Dust must not get past a plastic contact block where it comes up through the aluminium roof of a wiring cavity. The block's 19 × 38 mm body, with 3 mm corners, passes the gasket; its 41 × 47 mm flange, with 10 mm corners, presses it against the roof, and two steel spacers, 6 mm across and 15.5 mm each side of the centre, fix the gap at 1 mm. The plastic flange rests on a circuit board held only at those spacers, so the seal must press lightly; 100 a year, dry and indoors.

The board under the plastic flange is held at two points, so a hard rubber sheet would bow both and leak between the screws. Closed-cell nitrile foam, 1.5 mm thick, fills the 1 mm gap at a squeeze of one third with little force.

The outline follows the flange, 41 × 47 mm. The window is 19.3 × 38.3 mm, so the foam slips over the body without dragging. Two 6.4 mm holes clear the spacers, which therefore stop metal on metal and set the squeeze whatever the screw torque. The narrowest strip, outside each hole, is 1.8 mm wide. The piece is flat and laser cut, with no tool to pay for.

The part in CadQuery (millimetres):

```python
"""Block gasket."""

import cadquery as cq

BLOCK_WIDTH = 19
BLOCK_LENGTH = 38
BLOCK_R = 3
WINDOW_PLAY = 0.15
FLANGE_PLAY = 0.5
BLOCK_SCREW_SIDE = 15.5
CAVITY_WIDTH = 42
CAVITY_LENGTH = 48
CAVITY_R = 10.5
FOAM_THICK = 1.5
SPACER_HOLE = 6.4


window = (
    cq.Workplane("XY")
    .rect(BLOCK_WIDTH + 2 * WINDOW_PLAY, BLOCK_LENGTH + 2 * WINDOW_PLAY)
    .extrude(FOAM_THICK)
    .edges("|Z")
    .fillet(BLOCK_R + WINDOW_PLAY)
)

gasket = (
    cq.Workplane("XY")
    .rect(CAVITY_WIDTH - 2 * FLANGE_PLAY, CAVITY_LENGTH - 2 * FLANGE_PLAY)
    .extrude(FOAM_THICK)
    .edges("|Z")
    .fillet(CAVITY_R - FLANGE_PLAY)
    .cut(window)
    .faces(">Z")
    .workplane(origin=(0, 0, FOAM_THICK))
    .pushPoints([(-BLOCK_SCREW_SIDE, 0), (BLOCK_SCREW_SIDE, 0)])
    .hole(SPACER_HOLE)
)

result = gasket
```
